In a bench press this block slides by hand-cranked screw along two upright 25 mm columns and carries about 4 kg, which may be taken as hanging 84 mm in front of them. From the midpoint between the columns on its underside, with x forwards, the columns stand at y = ±40 and run in plain bushes with PTFE, 28 mm outside and 20 long; the lead nut, 28 mm across, enters at the origin from below and has four M5 screws on a 38 mm circle, at 45° to the axes, reaching 10 mm in. A plate lies on top, with M8 screws at (±19, ±20) reaching 13.5 mm in and 5 mm dowels at (-22, -49) and (22, 49), 10 mm deep, while an air filter hangs on the rear by M4 screws at y = -46 and -22, z = 5, reaching 9 mm in; 500 a year.

The overhanging load decides the height. The screw drives the slide midway between the columns, so friction can't jam it. But with its load 84 mm out, the slide no longer sinks by its own weight when friction exceeds bush length / (2 × 84): it hangs on the columns until the screw has taken up the nut's play and drags it down. One 20 mm bush per column gives 0.12, too close to the 0.1 or so of a PTFE lining. Two give 40 / 168 = 0.24, so the block is 40 mm thick and the bushes fill it end to end.

I mill it from 6061, 60 x 116 mm in plan. That leaves 4 mm outside each bush seat and almost 12 mm between seat and nut bore. The column seats run straight through, are cut in one set-up with the dowel holes, and are chamfered at both mouths so that the bushes start square. The nut bore is 28.5 mm, so the nut's screws and not its body fix its place. The threads are blind, each deeper than its screw reaches.

The model, in build123d:

```python
"""Carriage."""

from math import sqrt
from build123d import *

PITCH = {4: 0.7, 5: 0.8, 6: 1, 8: 1.25, 10: 1.5}
PLATE_TAP = (8, 16)
NUT_TAP = (5, 12)
UNIT_TAP = (4, 10.5)
LEAD_IN = 0.6
DOWEL_D = 5
DOWEL_IN = 10
COLUMN_Y = 40
CARRIAGE_L, CARRIAGE_W, CARRIAGE_T, CORNER_R = 60, 116, 40, 5
PLATE_GRID = (38, 40)
BUSH_D = 28
NUT_BORE = 28.5
NUT_PCD = 38
CARRIAGE_DOWEL = (22, 49)
FILTER_Y = -34
FILTER_HOLE = (12, 15)
CARRIAGE_Z = 211
FILTER_Z = CARRIAGE_Z - 10


def grid(dx, dy, x=0):
    return [(x + i * dx / 2, j * dy / 2) for i in (-1, 1) for j in (-1, 1)]


COLUMNS = [(0, -COLUMN_Y), (0, COLUMN_Y)]
CARRIAGE_DOWELS = [(s * CARRIAGE_DOWEL[0], s * CARRIAGE_DOWEL[1]) for s in (-1, 1)]
PLATE_SCREWS = grid(*PLATE_GRID)
NUT_SCREWS = grid(NUT_PCD / sqrt(2), NUT_PCD / sqrt(2))
FILTER_SCREWS = [(-CARRIAGE_L / 2, FILTER_Y + s * FILTER_HOLE[0], FILTER_Z + FILTER_HOLE[1] - CARRIAGE_Z) for s in (-1, 1)]
UNDER = Rot(180, 0, 0)
REAR = Rot(0, -90, 0)


def at(points, z, facing=Rot()):
    return [Pos(x, y, z) * facing for x, y in points]


def slab(length, width, radius, height, x=0):
    with BuildSketch() as outline:
        with Locations((x, 0)):
            RectangleRounded(length, width, radius)
    extrude(outline.sketch, height)


def holes(places, d, depth=None):
    with Locations(*places):
        Hole(d / 2, depth)


def tapped(places, m, depth):
    holes(places, m, depth)
    holes(places, m - PITCH[m], depth + 2 * PITCH[m])


def led_in(places, d):
    """Seats for bushes, chamfered at the mouth."""
    with Locations(*places):
        CounterSinkHole(d / 2, d / 2 + LEAD_IN, counter_sink_angle=90)


with BuildPart() as carriage:
    slab(CARRIAGE_L, CARRIAGE_W, CORNER_R, CARRIAGE_T)
    led_in(at(COLUMNS, CARRIAGE_T) + at(COLUMNS, 0, UNDER), BUSH_D)
    holes(at(CARRIAGE_DOWELS, CARRIAGE_T), DOWEL_D, DOWEL_IN + 1)
    holes([(0, 0)], NUT_BORE)
    tapped(NUT_SCREWS, *NUT_TAP)
    tapped(at(PLATE_SCREWS, CARRIAGE_T), *PLATE_TAP)
    tapped([Pos(p) * REAR for p in FILTER_SCREWS], *UNIT_TAP)

result = carriage.part
```
